On a powered arm support, this piece ties the wearer's forearm to a flat link beside it and reaches over the top of the arm. The link is 35 mm wide and takes four M4 screws, 22 mm apart along it and 20 mm across; take the middle of that pattern on the link's inner face as datum. The forearm, 76 mm across in its sleeve, runs parallel to the link with its axis 40 mm inward from the datum. A sensing pad 28 mm long, 48 mm wide and 17.5 mm thick must fit between the arm and the piece above it. Its middle lies 43 mm inward from the datum, where a 10 mm puck presses an 18 mm sensing film on to the piece; the film needs a firm, whole seat. Beside the arm, a 12 mm foam pad on the piece covers the screws' lock nuts, and the screws' ends stand 6 mm out of the piece. The arm can push up through the sensing pad with 88 N. The piece is worn indoors, close to the wearer's body and sleeve, and the arm enters from the inner side. Twenty are needed a year.

A strip bolted to the link and bent over the arm does the whole job. It is laser-cut from 2.28 mm 5052-H32, which takes the 3 mm bend radius that a harder alloy would not.

The strip is 40 mm wide. The first bend, 78°, leaves the hook widening toward its open side, where the arm enters; a second of 12° squares its end. At the pad's middle the hook's inner face lies 56 mm above the link's centreline. The hook slopes, though: square to it the arm's axis is only 54.5 mm away, and 38 mm of arm and 17.5 mm of pad take 55.5, so as drawn the pad lacks 1 mm of room. Beside the arm the miss is worse. The sleeve comes within 2 mm of the link, the strip alone fills that, and the arm would lie on the nuts with no room for their 12 mm pad. No shape of this piece cures that: strip, pad and half the arm take 2.3 + 12 + 38 = 52 mm, and the brief gives 40. The lead engineer is asked to decide, before the piece is made, whether the forearm's axis may be set 52 mm inward. The band that straps the forearm to the link must then be 24 mm longer, with a 14 mm pad between link and sleeve. The hook suits that place: it reaches 102 mm inward, and then has 57 mm for the arm and the sensing pad.

With the arm's axis 52 mm inward, the push acts about 51 mm from the plate: 88 × 51 = 4,500 N mm. Beside the link an 11 mm hole leaves 29 mm of width, so the stress is 4,500 / (29 × 2.28² / 6) = 179 MPa, only 8% below the alloy's yield of about 195.

The end is turned back on itself to a round nose 9.6 mm thick, so the cut end does not face the wearer. The long edges and the holes' rims are cut too, and lie near the sleeve: they must be deburred and rounded by about 0.3 mm. Rows of 5 and 11 mm holes run along the strip. The large ones skip a place at 93 mm in the flat: a hole there would lie 3 mm from the sensing pad's middle, under 70% of the puck, so the film would be pressed into it and misread. The nearest hole ends 1.5 mm clear of the film. The model below still has sharp edges, and nothing in it sets the forearm's axis.

The model, in build123d:

```python
"""Cuff. The origin is the datum on the link's inner face; x points up, y along the link and z inward to the arm."""

import math
from collections import namedtuple
from build123d import *

LEFT, RIGHT = -1, 1
SIDES = (LEFT, RIGHT)
Bend = namedtuple("Bend", "x y heading angle radius length", defaults=[80])  # the middle of its line in the flat, and the way in which the sheet runs across it
THIN = 2.28
GRID = 10
CLEAR_M4 = 4.5
CUFF_W = 40
CUFF_FROM = -43
CUFF_TO = 161
CUFF_BOLT = 11
CUFF_BENDS, CUFF_DIE = [Bend(48, 0, 0, 78, 3), Bend(114, 0, 0, 12, 3)], 12
CUFF_HEM = Bend(150, 0, 0, -180, 2.5)  # the hook's end is turned over to a round nose 9.6 thick, so that the cut end does not face the wearer
CUFF_SMALL, CUFF_SMALL_AT, CUFF_LARGE, CUFF_LARGE_AT = 5, (-31, 32, 62, 83, 104, 124), 11, (-21, 21, 72, 135)  # none at 93: the sensing film's seat, round 90, stays whole


def polar(r, degrees, start=(0, 0)):
    return (start[0] + r * math.cos(math.radians(degrees)), start[1] + r * math.sin(math.radians(degrees)))


def k_factor(bend, t):
    return 0.38 if bend.radius <= t else 0.43 if bend.radius <= 3 * t else 0.5


def allowance(bend, t):
    return math.radians(abs(bend.angle)) * (bend.radius + k_factor(bend, t) * t)


def bend_line(bend):
    return Pos(bend.x, bend.y) * Rot(0, 0, bend.heading)


def past(bend, x, y):
    """How far a point of the flat lies beyond the bend's line."""
    dx, dy = polar(1, bend.heading)
    return (x - bend.x) * dx + (y - bend.y) * dy


def swung(bend, t, share=1.0):
    """The move that the bend gives to the flat at that share of its allowance, and beyond."""
    width, hinge = allowance(bend, t), t + bend.radius if bend.angle > 0 else -bend.radius
    return bend_line(bend) * Pos(-width / 2, 0, hinge) * Rot(0, -bend.angle * share, 0) * Pos(width * (0.5 - share), 0, -hinge) * bend_line(bend).inverse()


def on_sheet(x, y, t, bends):
    """Where a point of the flat's underside lies once the sheet is bent along these bends."""
    place = Location()
    for bend in bends:
        place *= swung(bend, t, min(max(past(bend, x, y) / allowance(bend, t) + 0.5, 0), 1))
    return place * Pos(x, y)


def strips(web, bend):
    """A web inside a bend, in the bend's coordinates, parted wherever its outline turns."""
    flat = bend_line(bend).inverse() * web
    turns = sorted({round(x, 3): x for box in (edge.bounding_box() for edge in flat.edges()) for x in (box.min.X, box.max.X)}.values())
    if len(turns) == 2:
        return [flat]
    return [strip for x0, x1 in zip(turns, turns[1:]) for strip in (flat & Pos((x0 + x1) / 2, 0) * Face.make_rect(x1 - x0, bend.length)).faces()]


def crossing(edge, x):
    """The y at which a line or an arc passes x."""
    start, middle = edge @ 0, edge @ 0.5
    if edge.geom_type == GeomType.LINE:
        return start.Y + (middle.Y - start.Y) * (x - start.X) / (middle.X - start.X)
    centre = edge.arc_center
    return centre.Y + math.copysign(math.sqrt(max(edge.radius**2 - (x - centre.X) ** 2, 0)), middle.Y - centre.Y)


def curled(strip, bend, t):
    """That strip, t thick, curled round the bend."""
    width, line, box = allowance(bend, t), bend_line(bend), strip.bounding_box()
    sides, angle = [edge for edge in strip.edges() if edge.bounding_box().size.X > 1e-3], abs(bend.angle) * box.size.X / width

    def section(x):
        y0, y1 = sorted(crossing(edge, x) for edge in sides)
        return swung(bend, t, x / width + 0.5) * line * Wire.make_polygon([(x, y0, 0), (x, y1, 0), (x, y1, t), (x, y0, t)])

    if any(edge.bounding_box().size.Y > 1e-4 for edge in sides):
        steps = 4 + int(angle) // 10
        return Solid.make_loft([section(box.min.X + box.size.X * k / steps) for k in range(steps + 1)], ruled=box.size.X < t / 2)
    hinge = Axis((-width / 2, 0, t + bend.radius), (0, -1, 0)) if bend.angle > 0 else Axis((-width / 2, 0, -bend.radius), (0, 1, 0))
    return Solid.revolve(Face(section(box.min.X)), angle, hinge.located(line))


def fold(blank, t, *runs):
    """The blank, t thick, bent along each run of bends from its base outward."""
    base, parts = blank.faces(), []
    for run in runs:
        rest, place = base, Location()
        for k, bend in enumerate(run):
            zone = bend_line(bend) * Face.make_rect(allowance(bend, t), bend.length)
            parts += [place * curled(strip, bend, t) for web in (Sketch(rest) & zone).faces() for strip in strips(web, bend)]
            faces = (Sketch(rest) - zone).faces()
            flat, rest = ([f for f in faces if way * past(bend, f.center().X, f.center().Y) > 0] for way in (-1, 1))
            if k == 0:
                base = flat
            else:
                parts += [place * Solid.extrude(face, (0, 0, t)) for face in flat]
            place *= swung(bend, t)
        parts += [place * Solid.extrude(face, (0, 0, t)) for face in rest]
    base = Solid.extrude(base[0], (0, 0, t))
    return base.fuse(*parts, glue=True, tol=1e-4) if parts else base


Sheet = namedtuple("Sheet", "blank t runs die drilled")  # drilled: holes (x, y, d) that are drilled in a jig, after any bending
CUFF_BOLTS = [(sx * GRID, sy * CUFF_BOLT) for sx in SIDES for sy in SIDES]


def cuff_flat():
    with BuildSketch() as blank:
        with Locations(((CUFF_FROM + CUFF_TO) / 2, 0)):
            RectangleRounded(CUFF_TO - CUFF_FROM, CUFF_W, 2)
        with Locations([(x, s * CUFF_BOLT) for x in CUFF_SMALL_AT for s in SIDES]):
            Circle(CUFF_SMALL / 2, mode=Mode.SUBTRACT)
        with Locations([(x, 0) for x in CUFF_LARGE_AT]):
            Circle(CUFF_LARGE / 2, mode=Mode.SUBTRACT)
        with Locations(CUFF_BOLTS):
            Circle(CLEAR_M4 / 2, mode=Mode.SUBTRACT)
    return Sheet(blank.sketch, THIN, [[*CUFF_BENDS, CUFF_HEM]], CUFF_DIE, [])


sheet = cuff_flat()

with BuildPart() as piece:
    add(fold(sheet.blank, sheet.t, *sheet.runs))
    for size in sorted({d for _, _, d in sheet.drilled}):
        with Locations([on_sheet(x, y, sheet.t, [b for run in sheet.runs for b in run]) * Pos(0, 0, sheet.t / 2) for x, y, d in sheet.drilled if d == size]):
            Cylinder(size / 2, 2 * sheet.t, mode=Mode.SUBTRACT)

result = piece.part
```
